Dirt enters a floor robot's dust container through an opening in its front wall, 60 wide and 16 high. The suction must open this flap, and it must fall shut when the fan stops, so that dust stays in while the container is carried to the bin. It sits on the wall's inner face. Measured from the opening's centre, the wall is free for 17 mm below, 34 above and 33 to each side. Grit, hair and the odd damp crumb pass through, and the container may be rinsed. The yearly need is 100,000.

A hinge with a pin would clog with hair, so the flap is its own hinge: a sheet of EPDM, 0.5 mm thick, stuck to the wall along its top edge. EPDM stands rinsing and stays supple.

It measures 64 x 26 mm. That covers the opening by 2 mm at each side and below, enough to lie shut against the wall. Above the opening it has 8 mm, for the glued strip and a free length that bends.

The thickness follows from the bending, which resists more than the weight. With 4 of the upper 8 mm glued and 4 free, and a modulus of about 4 MPa, opening by 60° (1.05 rad) takes 4 x (64 x 0.5³ / 12) x 1.05 / 4 = 0.7 N mm. The sheet weighs about 1 g, 0.01 N, which adds less than 0.1 N mm. The suction acts on the opening's 960 mm², some 10 mm below the bend, so about 80 Pa opens the flap that far, a small part of what a fan gives. A sheet of 1 mm would need about 600 Pa. Flat and without features, it is cut from sheet on a steel-rule die; the corners are rounded by 2 mm so that they do not curl or catch hair.

The model, in OpenSCAD:

```openscad
// Inlet flap.

$fn = 96;

THROAT_X = [-27, 33];
thickness = 0.5;

half = (THROAT_X[1] - THROAT_X[0]) / 2 + 2;

module rect(x0, x1, y0, y1, radius = 0) {
    offset(r = radius)
        translate([x0 + radius, y0 + radius])
            square([x1 - x0 - 2 * radius, y1 - y0 - 2 * radius]);
}

linear_extrude(height = thickness)
    rect(-half, half, -10, 16, 2);
```
